The handlebar mast of a gait trainer is a mild steel tube, 35 mm square with 2 mm walls, held at its foot between two aluminium plates. A piece inside that foot must carry the mast's bending into the plates.

Datum: the tube's axis, with heights along it and x forward. The tube starts at −12. Each plate has clearance holes for M6 at (x −8, height 18) and (8, 0), and 8 mm dowel seats at (−8, 0) and (8, 18). The tube has matching holes.

A handlebar slides inside the tube; its foot must come to rest at height 26. An M5 rod stands on the axis above that point and limits the upward travel.

Loads: 300 N across the mast at height 465, and 300 N up or down on the stops. We build 40 a year.

A hollow foot would leave the screws and dowels only two 2 mm walls to hold in, so this is a solid block, milled from S235 bar. The same steel as the tube lets me weld the two together.

It is 30.8 mm square, 0.1 mm clear of the tube on each side, with 2 mm corners that pass the tube's inner radii. It runs from the tube's end at −12 up to 26, where its top face is the slide's lower stop.

The bending moment about the joint is 300 × 0.456 = 137 N m. The two dowels lie on a diagonal 24.1 mm apart, so each takes 5.7 kN. In 8 mm holes right through the block that is 23 MPa of bearing. The M6 holes are threaded through the full width, so screws can enter from both plates. An M5 thread 16 mm deep in the top holds the rod and passes between the cross holes.

The model, in CadQuery:

```python
"""Mast plug."""

import cadquery as cq

MAST_BOLTS = [(-8, 18), (8, 0)]
MAST_TUBE_FOOT = -12
MAST_PLUG = 30.8
MAST_PLUG_TOP = 26
MAST_DOWELS = [(-8, 0), (8, 18)]


def make_mast_plug():
    side = cq.Workplane("XZ", origin=(0, -MAST_PLUG / 2, 0))
    return (
        cq.Workplane("XY", origin=(0, 0, MAST_TUBE_FOOT))
        .rect(MAST_PLUG, MAST_PLUG)
        .extrude(MAST_PLUG_TOP - MAST_TUBE_FOOT)
        .edges("|Z")
        .fillet(2)
        .copyWorkplane(side)
        .pushPoints(MAST_BOLTS)
        .hole(6)
        .copyWorkplane(side)
        .pushPoints(MAST_DOWELS)
        .hole(8)
        .copyWorkplane(cq.Workplane("XY", origin=(0, 0, MAST_PLUG_TOP)))
        .pushPoints([(0, 0)])
        .hole(5, 16)
    )


result = make_mast_plug()
```
